We need the body that joins a drone's motor to its arm and houses the speed controller. Origin: rotor axis and arm axis cross; z up, arm towards -x.

- Arm: 28 mm carbon tube, ending at x = -43, with a 3.1 mm hole in its top at x = -51. The motor must be set upright on it.
- Motor: seat at z = 11, spigot 24.95 mm and 1.7 mm long, four M3 threads on a 30 mm circle, three 3.2 mm leads 22.5 mm out, at 75, 90 and 105 degrees from +x, each in a silicone grommet for a 4.5 mm hole. The rotor, 69 mm across, turns from z = 11.8 up.
- Cover below: face at z = -9, diameter 68, spigot 51.8 mm with O-ring, four M3 screws and twelve 5 mm air holes on a 60 mm circle. It carries the controller, 44 mm across, reaching z = 4.
- Three leads leave for the arm through a rubber seal for an 11 mm bore.

Loads: 103 N up, 3.4 N m about the rotor axis. Outdoors, in spray. 800 a year.

The tube clamp, sealed pocket and motor seat must be true to each other, so they are milled from one block of 6061-T6 in three set-ups, then anodised.

The socket is 28.1 mm and takes in 33 mm of tube. A 1.5 mm slit and four M3 screws close its outer 21 mm once the shaft is upright; a rivet in the 3.1 mm hole then locks it. The nut seats are cut into the waist, 12 mm wide, so that a socket 8.5 mm in outside diameter goes over each nut.

Between tube and pocket the neck is 34 x 20 mm with an 11 mm lead hole. The lift bends it with 103 N x 43 mm = 4.4 N m, only about 2 MPa.

The pocket is 52 mm wide under a 5 mm deck, which has a 25 mm register for the motor. Cooling air rises through holes in the thick rim, outside the pocket, so it bypasses the controller.

The model, in CadQuery:

```python
"""Motor base."""

import math
import cadquery as cq

ARM_D = 28
TAP_RUN = 1.5
POD_D, BASE_BOTTOM, BASE_TOP = 70, -9, 11
CLAMP_D, CLAMP_END, CLAMP_ROOT, CLAMP_FLOOR, CLAMP_PLAY, CLAMP_BLEND = 33, -76, -36, -43, 0.1, 6.5
WAIST_HALF, FLARE_R = 17, 30
LUG_HALF, LUG_X, LUG_T, LUG_CORNER, LUG_BLEND = 24, (CLAMP_END, -60.5), 11, 2, 4.2
CLAMP_SCREWS = [(x, y) for x in (-72.5, -64.5) for y in (-20.5, 20.5)]
NUT_WALL, NUT_SEAT = 16, 12  # the ears' seats are cut into the waist, so that a socket of 8.5 goes over each nut
FLUTE_X, FLUTE_W, FLUTE_DEPTH, FLUTE_ARC, FLUTE_SAW = (-61, -43), 8, 0.6, 60, 20  # two flutes leave three hoops on the clamp's top and underside
SLIT_W, SLIT_END, LOCK_X = 1.5, -55, -51
LOCK_HOLE = 3.1  # for an ISO 15983 rivet of 3, which swells to fill it
LEAD_HOLE = 11
LEAD_END = -23
PHASE_HOLE = 4.5
PHASE_R = 22.5
PHASE_ANGLES = (75, 90, 105)
POCKET_D, POCKET_TOP, DECK_HOLE, REGISTER_D, REGISTER_Z = 52, 6, 19.5, 25, 9
CARRIER_PCD, COVER_PCD = 30, 60
FIN_ANGLES = (-22.5, -7.5, 7.5, 22.5)
AIR_HOLE = 5


def polar(r, a):
    return r * math.cos(math.radians(a)), r * math.sin(math.radians(a))


def circle_of(d, count, start=0):
    return [polar(d / 2, start + k * 360 / count) for k in range(count)]


CARRIER_SCREWS, COVER_SCREWS = circle_of(CARRIER_PCD, 4, 45), circle_of(COVER_PCD, 4, 45)
PHASE_HOLES = [polar(PHASE_R, a) for a in PHASE_ANGLES]
AIR_HOLES = [polar(COVER_PCD / 2, quarter + a) for quarter in (-90, 0, 90) for a in FIN_ANGLES]
COVER_TAP = 9
POCKET_LEAD = 0.6
FLUTE_PATH = CLAMP_D / 2 - FLUTE_DEPTH + FLUTE_SAW / 2


def base_plan():
    """The motor base from above: pod, flared neck, waist and ears."""
    height = 2 * CLAMP_D
    pod = cq.Workplane("XY", origin=(0, 0, -CLAMP_D)).circle(POD_D / 2).extrude(height)
    waist = cq.Workplane("XY").box(2 - LUG_X[1], 2 * WAIST_HALF, height).translate((LUG_X[1] / 2 - 1, 0, 0))
    ears = (
        cq.Workplane("XY")
        .box(LUG_X[1] - LUG_X[0], 2 * LUG_HALF, height)
        .edges("|Z")
        .fillet(LUG_CORNER)
        .translate((sum(LUG_X) / 2, 0, 0))
    )
    return (
        pod.union(waist)
        .edges("|Z")
        .filter(lambda e: abs(abs(e.Center().y) - WAIST_HALF) < 0.01 and e.Center().x > -POD_D / 2)
        .fillet(FLARE_R)
        .union(ears)
        .edges("|Z")
        .filter(lambda e: abs(e.Center().x - LUG_X[1]) < 0.01 and abs(e.Center().y) < WAIST_HALF + 1)
        .fillet(LUG_BLEND)
    )


def clamp_stock():
    """The clamp, as wide as the stock: the round socket in a flat band."""
    length = CLAMP_ROOT - CLAMP_END
    band = (
        cq.Workplane("YZ", origin=(CLAMP_END, 0, 0))
        .moveTo(0, (BASE_TOP + BASE_BOTTOM) / 2)
        .rect(2 * POD_D, BASE_TOP - BASE_BOTTOM)
        .extrude(length)
    )
    return (
        cq.Workplane("YZ", origin=(CLAMP_END, 0, 0))
        .circle(CLAMP_D / 2)
        .extrude(length)
        .union(band)
        .edges("|X")
        .filter(lambda e: abs(e.Center().y) < CLAMP_D)
        .fillet(CLAMP_BLEND)
    )


def flute(x, middle):
    """The cutter for one flute: a round-ended slot along an arc about the clamp's axis."""
    start, stop = middle - FLUTE_ARC / 2, middle + FLUTE_ARC / 2
    r = FLUTE_SAW / 2
    inner, outer = FLUTE_PATH - r, FLUTE_PATH + r
    (x0, y0), (dx0, dy0) = polar(FLUTE_PATH, start), polar(r, start - 90)
    (x1, y1), (dx1, dy1) = polar(FLUTE_PATH, stop), polar(r, stop + 90)
    return (
        cq.Workplane("YZ", origin=(x - FLUTE_W / 2, 0, 0))
        .moveTo(*polar(inner, start))
        .threePointArc(polar(inner, middle), polar(inner, stop))
        .threePointArc((x1 + dx1, y1 + dy1), polar(outer, stop))
        .threePointArc(polar(outer, middle), polar(outer, start))
        .threePointArc((x0 + dx0, y0 + dy0), polar(inner, start))
        .close()
        .extrude(FLUTE_W)
    )


deck = (
    cq.Workplane("XY")
    .box(2 * POD_D, 2 * POD_D, BASE_TOP - BASE_BOTTOM, centered=(False, True, False))
    .translate((CLAMP_ROOT, 0, BASE_BOTTOM))
)
base = clamp_stock().union(deck).intersect(base_plan())

# nut seats on both sides of the ears
for z, depth in ((LUG_T / 2, CLAMP_D), (-LUG_T / 2, -CLAMP_D)):
    base = base.cut(
        cq.Workplane("XY", origin=(0, 0, z))
        .pushPoints([(CLAMP_END, y * (NUT_WALL + NUT_SEAT / 2)) for y in (-1, 1)])
        .slot2D(2 * (SLIT_END - CLAMP_END) + NUT_SEAT, NUT_SEAT)
        .extrude(depth)
    )

for x in FLUTE_X:
    for middle in (90, 270):
        base = base.cut(flute(x, middle))

# socket, its lead-in, the hole for the leads and the slit
end = (CLAMP_END, 0, 0)
base = (
    base.cut(cq.Workplane("YZ", origin=end).circle((ARM_D + CLAMP_PLAY) / 2).extrude(CLAMP_FLOOR - CLAMP_END))
    .cut(
        cq.Workplane(
            obj=cq.Solid.makeCone(ARM_D / 2 + 0.5, ARM_D / 2 - 0.5, 1, cq.Vector(*end), cq.Vector(1, 0, 0))
        )
    )
    .cut(cq.Workplane("YZ", origin=end).circle(LEAD_HOLE / 2).extrude(LEAD_END - CLAMP_END))
    .cut(cq.Workplane("YZ", origin=end).rect(2 * POD_D, SLIT_W).extrude(SLIT_END - CLAMP_END))
)

# pocket, its lead-in and the register
base = (
    base.cut(cq.Workplane("XY", origin=(0, 0, POCKET_TOP)).circle(POCKET_D / 2).extrude(-POD_D))
    .cut(
        cq.Workplane(
            obj=cq.Solid.makeCone(
                POCKET_D / 2 + POCKET_LEAD, POCKET_D / 2, POCKET_LEAD, cq.Vector(0, 0, BASE_BOTTOM), cq.Vector(0, 0, 1)
            )
        )
    )
    .cut(cq.Workplane("XY", origin=(0, 0, REGISTER_Z)).circle(REGISTER_D / 2).extrude(POD_D))
)

# through holes
for points, d in (
    ([(0, 0)], DECK_HOLE),
    (CARRIER_SCREWS + CLAMP_SCREWS, 3.4),
    (PHASE_HOLES, PHASE_HOLE),
    (AIR_HOLES, AIR_HOLE),
):
    base = base.cut(
        cq.Workplane("XY", origin=(0, 0, BASE_BOTTOM - 1)).pushPoints(points).circle(d / 2).extrude(CLAMP_D)
    )

# blind M3 threads for the cover, with the drilled run-out beyond them
for d, depth in ((3, COVER_TAP), (2.5, COVER_TAP + TAP_RUN)):
    base = base.cut(
        cq.Workplane("XY", origin=(0, 0, BASE_BOTTOM)).pushPoints(COVER_SCREWS).circle(d / 2).extrude(depth)
    )

base = base.cut(cq.Workplane("XY", origin=(LOCK_X, 0, 0)).circle(LOCK_HOLE / 2).extrude(CLAMP_D))

result = base
```
